Please design the centre pole of a sliding magnet platter, 600 a year. It carries flux from two magnets down into a steel strip. Z = 0 is its sole, and Y runs along it.

The strip's head is 5.2 wide and 46.9 long. The magnets, 3.5 thick and 28 long, stand at X = ±2.1 outward, from Z = 1.05 to 8.05, and must not drop out below. On top lies a carrier with a 4.2 mm groove whose roof is at Z = 8.9; its M2.5 screws at Y = ±11.5 reach down to Z = 4.8. A rubber ring of 14.4 mm diameter lands in the middle and needs a flat seat level with the magnets.

With the platter raised, frame bosses stand beyond |Y| = 14.6, from Z = 4 upward. Guide walls are at |Y| = 20.7. The pole is torn off its strip with 197 N.

The bosses allow only a short pole, yet the strip wants contact along its length. So the pole is stepped: 40 mm long up to Z = 2.6, and 28 mm above that. With the platter raised, the step passes 1.4 mm under the bosses, and the upper part clears them by 0.6 mm at each end.

It is milled from mild steel bar for its flux, ground and nickel-plated. The thickness is 4.1 mm, which leaves 0.05 mm to each magnet. A foot of 5.2 x 40.6 mm, 1 mm high, spreads the flux over the strip's head, and its lips, 0.55 mm wide, keep the magnets from dropping out.

The top goes into the carrier's groove at Z = 8.9. Over the middle 15.4 mm it is cut down to 8.1, level with the magnets within 0.05, so the rubber ring lands flat. The two M2.5 threads are 4.9 deep, and the screws hold in 3.8 mm of them.

CAD program (CadQuery, mm):

```python
"""Middle pole."""

import cadquery as cq

LEAD_IN = 0.3  # chamfer at the mouths of holes and on pilots
PLAY = 0.1  # across a pilot or a bonded seat
PITCH = {2.5: 0.45, 4: 0.7, 5: 0.8, 6: 1, 8: 1.25}
TAP_RUNOUT = 1.7  # pitches of drilled hole under a thread
POLE_PITCH = 7.7
STRIP_HEAD_W = 5.2
SMALL_D = 2.5
MAGNET_T, MAGNET_H = 3.5, 7
LONG_L, SHORT_L = 40, 28  # the middle pole and its two magnets are short, to pass the frame's bosses
POLE_T, POLE_R = POLE_PITCH - MAGNET_T - PLAY, 0.5
FOOT_W, FOOT_L, FOOT_H = STRIP_HEAD_W, 40.6, 1
MIDDLE_STEP_H = 2.6  # up to here the middle pole is as long as the others
CARRIER_Z = FOOT_H + MAGNET_H + PLAY
POLE_SEAT_H = 0.8
POLE_H = CARRIER_Z + POLE_SEAT_H
POLE_SCREW_Y = 11.5
POLE_THREAD_L = 4.9
CHAMBER_D = 15.4
UP = (True, True, False)


def tap_drill(d):
    return round(d - PITCH[d] + 0.01, 1)


def tap_drill_depth(d, depth):
    return depth + TAP_RUNOUT * PITCH[d]


def tapped_holes(body, points, z, d, depth):
    """Holes down from height z, with chamfered mouths."""
    return (
        body.copyWorkplane(cq.Workplane("XY", origin=(0, 0, z)))
        .pushPoints(points)
        .cskHole(d, d + 2 * LEAD_IN, 90, depth)
        .pushPoints(points)
        .hole(tap_drill(d), tap_drill_depth(d, depth))
    )


def rounded_block(width, length, height):
    return cq.Workplane("XY").box(width, length, height, centered=UP).edges("|Z").fillet(POLE_R)


def pole_block(length, height):
    """Its round corners lead the magnets in."""
    return rounded_block(POLE_T, length, height)


buffer_seat = cq.Workplane("XY", origin=(0, 0, CARRIER_Z)).box(FOOT_W, CHAMBER_D, POLE_SEAT_H, centered=UP)

pole = (
    rounded_block(FOOT_W, FOOT_L, FOOT_H)
    .union(pole_block(LONG_L, MIDDLE_STEP_H))
    .union(pole_block(SHORT_L, POLE_H))
    .cut(buffer_seat)
)
pole = tapped_holes(pole, [(0, POLE_SCREW_Y), (0, -POLE_SCREW_Y)], POLE_H, SMALL_D, POLE_THREAD_L)

result = pole
```
